Two upright poles hold up a ball-catching net. Each pole is 14 mm thick and ends in a smooth, rounded plastic cap, which stands 3 mm above the pole's end. The net's side edge is a sleeve of 0.5 mm cloth round the pole. It stops at the cap's foot and is open at the top, so by itself the net would slide down.

Please design the piece that closes the sleeve's top and hangs the net on the cap. It is sewn to the sleeve. It carries half the net's weight, a newton or so, and now and then a tug of 20 N from a player. The net is pulled off for washing and put back by hall staff. 2,000 a year.

A strap over the pole's end is enough; a full cap of cloth would need a round seam. The pocket is a 20 mm wide strip of webbing, 0.5 mm thick, cut to length and folded over a form into a U.

Inside, the U is 15 mm wide: the 14 mm pole plus the sleeve's cloth on both sides. It therefore lies flat against the sleeve for sewing and does not pinch the pole.

Each leg runs 40 mm down from the fold, to 41 mm below the cap's top. The sleeve starts 3 mm below that top, which gives 20 x 38 mm to stitch on, long enough to spread the pull into the thin sleeve. The webbing itself is hardly loaded: 20 N over two legs of 20 x 0.5 mm is 1 N/mm².

The fold has a 1 mm inner radius at each side, so the strap bears on the cap's top as a flat band.

CAD program (CadQuery, mm):

```python
"""Pole pocket. Webbing sewn over the top of a sleeve: the net hangs by it on the upright's cap."""

import cadquery as cq

POLE_D = 14
CLOTH = 0.5
POCKET_L = 40
BINDING = 20

radius = 1
half = POLE_D / 2 + CLOTH - radius
inner = half + radius
outer = inner + CLOTH
bottom = -radius - POCKET_L

result = (
    cq.Workplane("YZ")
    .workplane(offset=-BINDING / 2)
    .moveTo(-outer, bottom)
    .lineTo(-outer, -radius)
    .tangentArcPoint((-half, CLOTH), relative=False)
    .lineTo(half, CLOTH)
    .tangentArcPoint((outer, -radius), relative=False)
    .lineTo(outer, bottom)
    .lineTo(inner, bottom)
    .lineTo(inner, -radius)
    .tangentArcPoint((half, 0), relative=False)
    .lineTo(-half, 0)
    .tangentArcPoint((-inner, -radius), relative=False)
    .lineTo(-inner, bottom)
    .close()
    .extrude(BINDING)
)
```
